We need a seat for a titration vessel on a shelf in an analyzer. The vessel is a plain cylinder, 92 mm across and 96 high, with a flat bottom; filled and lidded it weighs about 1.3 kg. It is lifted out by hand for cleaning and must return to the same axis.

Take that axis and the shelf's top as datum. A magnetic stirrer with a cold face hangs under the shelf. Its round head, 56 mm across, comes up through the shelf to 7.8 mm above it. The vessel must stand as close over this head as possible without resting on it. The stirrer's plate and the shelf, 3.5 mm together, have 3.4 mm holes 50 mm either side of the axis, and your part must take the screws that hold the stirrer up.

Walls leave a radius of 75 mm. Expect drips of acidic electrolyte and condensation. 150 a year.

The vessel needs a centred seat just above the stirrer's head, in a material that stands dilute acid. I turn a ring from PVC rod, in two chuckings.

The floor is 8 mm thick, which leaves 0.2 mm between head and vessel. Its 58 mm bore clears the head by 1 mm all round, and the vessel rests on the ring outside it. The seat is 92.6 mm wide, with a 1 mm chamfer to guide the vessel in. The wall rises to 46 mm, so it holds the lowest 38 mm of the vessel against a knock.

The outside is 116 mm, which puts the screw holes in the thick foot of the wall, 2.6 mm clear of the seat. Two 2.2 mm pilot holes, 7.5 deep, take tapping screws of 2.9 x 9.5 from below. These enter 6 mm and clamp shelf and stirrer together, so no nuts or inserts are needed.

Drips that run down the vessel gather on the floor, and through an open 1 mm gap round the head they would fall into the stirrer. So the wall has two 4 mm drain holes, a quarter turn from the screws. They are centred 9 mm above the shelf, which puts their lowest point 1 mm below the floor, and let the drips out onto the shelf, where they can be wiped up. At assembly the ring is bedded on silicone sealant, which also fills the gap round the head, to just below the head's face. It must be a neutral-curing one, as the acetic kind attacks metal. Condensation on the head cannot reach the drains, as the floor round it stands 0.2 mm higher; it stays above the sealant and is wiped off when the vessel is out.

The part in FreeCAD (millimetres):

```python
"""Cell socket."""

import FreeCAD as App
import Part
from FreeCAD import Vector

T = 1.5  # the shelf's sheet
SOCKET_D = 116
SOCKET_H = 46
SOCKET_FLOOR = 8
SOCKET_BORE = 58
STIRRER_SCREW = 50
POT_D = 92
PILOT_HOLE = 2.2
DRAIN_D = 4
Y, Z = Vector(0, 1, 0), Vector(0, 0, 1)


def turned(profile):
    """Revolves corners (radius, z) about Z."""
    points = [Vector(r, 0, z) for r, z in profile]
    face = Part.Face(Part.makePolygon(points + points[:1]))
    return face.revolve(Vector(0, 0, 0), Z, 360)


STIRRER_SCREWS = [Vector(x, 0, -T - 2) for x in (-STIRRER_SCREW, STIRRER_SCREW)]

socket = turned([
    (SOCKET_BORE / 2, 0),
    (SOCKET_D / 2, 0),
    (SOCKET_D / 2, SOCKET_H - 1),
    (SOCKET_D / 2 - 1, SOCKET_H),
    (POT_D / 2 + 1.3, SOCKET_H),
    (POT_D / 2 + 0.3, SOCKET_H - 1),
    (POT_D / 2 + 0.3, SOCKET_FLOOR),
    (SOCKET_BORE / 2, SOCKET_FLOOR),
])
holes = [Part.makeCylinder(PILOT_HOLE / 2, 11, p, Z) for p in STIRRER_SCREWS]
for s in (-1, 1):
    drain = Vector(0, s * (SOCKET_D / 2 + 1), SOCKET_FLOOR + DRAIN_D / 2 - 1)  # they cut 1 into the floor, so that it runs dry
    holes.append(Part.makeCylinder(DRAIN_D / 2, (SOCKET_D - POT_D) / 2 + 2, drain, Y * -s))  # from outside to just under the vessel's edge

result = socket.cut(holes)
Part.show(result)
```
